Each end of a fixed, hardened 1.5 mm gear pin in a small servo needs a bush between it and a glass-filled nylon housing, where the pin's end loads it with up to 100 N sideways. The housing offers a blind seat 3.0 mm across and 1.3 mm deep with a 0.15 mm chamfer at its mouth; the pin's end comes within 0.2 mm of the seat's floor, and a steel gear hub 2.2 mm across turns 1.5 mm from that floor, give or take 0.1. With two in every servo, that makes 100,000 a year.

The bush spreads the pin's load over more nylon and gives the turning hub a metal face. At 3.0 mm across, with about 1.0 mm of straight length in the seat, 100 N makes 33 MPa. The bare 1.5 mm pin would press twice as hard.

Brass C360 suits it: it runs well against greased steel and comes off a bar lathe complete. The outside is knurled at 3.02 mm, so it presses in 0.02 tight and can't turn.

The length is 1.4 mm. That stands 0.1 proud of the seat, so the hub rubs on brass and never on nylon, and the gear keeps its end play.

The bore is reamed to 1.51 mm. The pin slips in by hand during assembly, yet adds only 0.01 mm of play to the gear's place. All four edges have 0.15 mm chamfers, so either end can go in first.

CAD program (build123d, mm):

```python
"""Pin bush."""

from build123d import *

PIN_D = {1: 1.2, 2: 1.2, 3: 1.5}
PIN_SEAT_PLAY = 0.01
BUSH_D, BUSH_L, BUSH_GRIP, BUSH_CHAMFER = {1: 2.3, 2: 2.3, 3: 3.0}, 1.4, 0.02, 0.15  # knurled outside; the knurl is drawn smooth, at its full diameter
UP = (Align.CENTER, Align.CENTER, Align.MIN)
k = 3

with BuildPart() as part:
    Cylinder((BUSH_D[k] + BUSH_GRIP) / 2, BUSH_L, align=UP)
    Hole((PIN_D[k] + PIN_SEAT_PLAY) / 2)
    chamfer(part.edges().filter_by(GeomType.CIRCLE), BUSH_CHAMFER)

result = part.part
```
